- 400 a year, for a small vehicle on rubber tracks.
- The wheel returns the track at the rear end and turns freely on a fixed axle, at about 115 rpm.
- Axle axis: 100 mm above the floor. The track's inner face runs 22 mm above the floor.
- Track lugs: two rows, 28 mm apart, centred on the wheel's middle plane. Their tips pass 54 mm from the axis.
- Bearings: two sealed, 16 x 40 x 12 mm, outer faces 40 mm apart.
- The frame's face is 27 mm inboard of the middle plane.
- Load: two track runs of 600 N, so 1.2 kN radially.
- Mud, water and grit; the wheel may warm by 40 K.

The heights fix the diameter: 2 x (100 - 22) = 156 mm. A 20 mm rim leaves 4 mm to each lug row.

The bearings need more width than the rim has, so the boss is 44 mm wide and reaches under the lugs. At 88 mm across it stays 10 mm inside their tips, and it ends 5 mm short of the frame.

Acetal takes up little water and does not rust. At 400 a year it is turned from rod, one face at a time, without a mould.

The bearing seats are 39.8 mm, a 0.2 mm press. Warming by 40 K opens the plastic about 0.16 mm more than the steel, so some grip remains. Between the seats the bore narrows to 34 mm over 16 mm. Those shoulders hold the wheel between its bearings even if the press slackens.

The part in build123d (millimetres):

```python
"""Idler."""

from build123d import *

IDLER_D = 156
IDLER_W = 20
BOSS_D = 88
BOSS_W = 44
AXLE_D = 16
IDLER_BEARING = (AXLE_D, 40, 12, 24.4)  # bore, outside, width, inner ring
IDLER_SPAN, IDLER_WAIST, IDLER_PRESS = 40, 34, 0.2  # the press outlasts 40 K of warming, and the waist keeps the wheel between its bearings


def turned(*profile):
    """A round piece about z, from its (radius, z) corners."""
    with BuildPart() as piece:
        with BuildSketch(Plane.XZ):
            Polygon(*profile, align=None)
        revolve(axis=Axis.Z)
    return piece.part


IDLER_HALF = [(IDLER_D / 2, IDLER_W / 2 - 1), (IDLER_D / 2 - 1, IDLER_W / 2), (BOSS_D / 2, IDLER_W / 2), (BOSS_D / 2, BOSS_W / 2 - 1), (BOSS_D / 2 - 1, BOSS_W / 2)]
IDLER_SEAT_R, IDLER_SEAT_Z = (IDLER_BEARING[1] - IDLER_PRESS) / 2, IDLER_SPAN / 2 - IDLER_BEARING[2]
IDLER_BORE = [(IDLER_SEAT_R + 0.8, BOSS_W / 2), (IDLER_SEAT_R, BOSS_W / 2 - 0.8), (IDLER_SEAT_R, IDLER_SEAT_Z), (IDLER_WAIST / 2, IDLER_SEAT_Z)]

half = IDLER_HALF + IDLER_BORE

result = turned(*half, *[(r, -z) for r, z in half[::-1]])
```
